A brush cutter's shaft tube rubs against the user's hip as it swings. A pad has to cover that stretch and keep the control cables from snagging on clothes.

- Aluminium tube, 26 mm across.
- Cable loom, 6.5 mm across, running parallel to the tube with its axis 18 mm below the tube's.
- Free length between the clutch housing and the harness clamp: about 290 mm.
- It must stay in place by itself when rubbed, and be pushed on from the tube's end before the clamp is fitted.
- Sweat, rain, sun and cold.
- Make 40,000 a year.

Foam is soft against the hip, weighs little and grips by itself. It is cut as a plain length of one section, so it needs no mould.

The sleeve is 210 mm long, which covers the hip's stretch and leaves room at both ends. Its bore is 25.2 mm for the 26 mm tube; the 0.8 mm of stretch holds it without glue.

A second hole, 6 mm, takes the loom 18 mm below the tube's axis and grips it lightly. To bury the loom without a bulky sleeve, the 44 mm outside is shifted 2.5 mm downward. That leaves 3.5 mm of foam under the loom's hole, 2.4 mm between the two holes and about 7 mm above the tube. The outside stays round, with no edge to catch clothing.

CAD program (FreeCAD, mm):

```python
"""Hip sleeve."""

import FreeCAD as App
import Part
from FreeCAD import Vector

TUBE_D = 26
SLEEVE_L = 210
SLEEVE_D = 44
LOOM_DROP = 18

SLEEVE_HOLES = [(0, 0, TUBE_D - 0.8), (0, -LOOM_DROP, 6)]
SLEEVE_DROP = 2.5

result = Part.makeCylinder(SLEEVE_D / 2, SLEEVE_L, Vector(0, -SLEEVE_DROP, 0))
for x, y, d in SLEEVE_HOLES:
    result = result.cut(Part.makeCylinder(d / 2, SLEEVE_L + 2, Vector(x, y, -1)))

Part.show(result)
```
